- Job: ties the two side beams of a small cart's underframe together, under the feet of the cabinet's posts.
- Side beams: stainless rectangular tube 30 × 40 × 3 mm, 40 mm high, parallel, with 182 mm between their inner faces. The beam is welded to both, level with them at top and bottom.
- Above: a 2 mm base pan lies on all the beams and is welded to them.
- Posts: 20 mm square, centred 90 mm either side of the beam's middle and on its centreline.
- Load: the cart weighs 38.5 kg when full. On an uneven floor it can stand on two diagonal castors, which puts up to 190 N of shear through this beam.
- Surroundings: wet kitchen floor, splashed from below.
- Number: 400 a year.

The beam has to fill a 182 mm gap and finish level with its neighbours, so I use the side beams' own tube, 30 × 40 × 3 mm in 304. One stock size then serves the whole underframe, and the pan lies flat on it. Two square saw cuts give its shape.

Taking the full 190 N over the whole length gives 190 × 182 = 34.6 N·m. The section modulus is about 3,780 mm³, so the stress is 9.1 N/mm². The wall is there for welding and to match the side beams, not for strength.

Each end meets a flat face only over the middle 31 mm of its height. At top and bottom the side beam's 4.5 mm corner radius curves away and leaves a groove, up to 4.5 mm wide at the surface. The end welds run all round and fill these grooves, and are ground flush on top before the pan goes on. That shuts the tube. A 3 mm hole in the middle of the underside lets hot air out during welding. Facing down, it doesn't collect splashed water.

CAD program (CadQuery, mm):

```python
"""Cross beam. Lies under two posts"""

import cadquery as cq

CASTOR_X = 106
BEAM_W = 30
BEAM_H = 40
BEAM_WALL = 3
BEAM_R = 4.5
CROSS_BEAM_L = 2 * CASTOR_X - BEAM_W
VENT_D = 3  # lets the air out of a tube that is welded shut


def rounded_bar(w, h, r):
    return cq.Workplane("XY").box(CROSS_BEAM_L, w, h).edges("|X").fillet(r)


beam = rounded_bar(BEAM_W, BEAM_H, BEAM_R).cut(
    rounded_bar(BEAM_W - 2 * BEAM_WALL, BEAM_H - 2 * BEAM_WALL, BEAM_R - BEAM_WALL)
)
vent = cq.Workplane("XY").circle(VENT_D / 2).extrude(-BEAM_H / 2)

result = beam.cut(vent)
```
